A copper contact bar, 12 mm thick and 40 mm high, comes down across a live rail on a bus roof. If the bus stands too far to one side, the rail lies beyond the bar's end. This part continues the bar there, so the head still lands on something and no current flows.
- It must insulate at 1,000 V DC.
- It has to reach at least 150 mm past the copper, and mustn't keep the copper off a rail.
- The bar offers two holes for M8 × 30 screws, 13 and 35 mm from its end and 24 mm above its contact face. The screws come through the copper.
- Behind the bar, 20 mm of thickness are free.
- The rail pushes up with 125 N, at worst at the tip.
- Outdoors, 600 a year of this hand.

The horn lies behind the bar's end and then widens to the bar's full thickness. It's 20 mm thick behind the copper and 32 mm beyond it, so a 12 mm rebate takes the bar and the two outer faces lie flush. I mill it from phenolic laminate plate, which insulates and takes a thread.

It's 215 mm long and reaches 165 mm past the copper. Its underside lies 1 mm above the contact face, so wherever there is copper, the copper touches the rail. The tip's corners are rounded, and the top slopes down to it over the last 28 mm, where little load is left.

With 125 N at the tip, the outer screw carries 125 × 200 / 22 = 1.1 kN. The screw reaches 18 mm into the laminate, and over that length it presses with 8 MPa.

CAD program (CadQuery, mm):

```python
"""Right horn, lying on the face away from the copper: x runs along the bar, and y upward.

The copper ends at x = -235, its contact face is at y = -176, and its back lies on z = 20.
"""

import cadquery as cq

CARRIER = (20, 54)
BAR, BAR_Z, BAR_SPAN, BAR_BOLT_Z = (12, 40), -176, (-235, 315), -152
HORN_SCREWS = (-222, -200)
HORN_SPAN = (-400, -185)

tip, root = HORN_SPAN
t = CARRIER[0] + BAR[0]
corners = [
    (tip, BAR_Z + 1),
    (root, BAR_Z + 1),
    (root, BAR_Z + 46),
    (tip + 28, BAR_Z + 42),
    (tip, BAR_Z + 9),
]

piece = (
    cq.Workplane("XY")
    .polyline(corners)
    .close()
    .extrude(t)
    .edges("|Z")
    .edges(cq.selectors.NearestToPointSelector((tip + 28, BAR_Z + 42, t / 2)))
    .fillet(10)
    .edges("|Z and >X")
    .fillet(2)
    .edges("|Z and <X")
    .fillet(3)
)

holes = (
    cq.Workplane("XY")
    .pushPoints([(y, BAR_BOLT_Z) for y in HORN_SCREWS])
    .circle(8 / 2)
    .extrude(t)
)

bar_seat = (
    cq.Workplane("XY")
    .box(100, 100, BAR[0], centered=(True, True, False))
    .translate((BAR_SPAN[0] - 0.5 + 50, BAR_BOLT_Z, CARRIER[0]))
)

result = piece.cut(holes).cut(bar_seat)
```
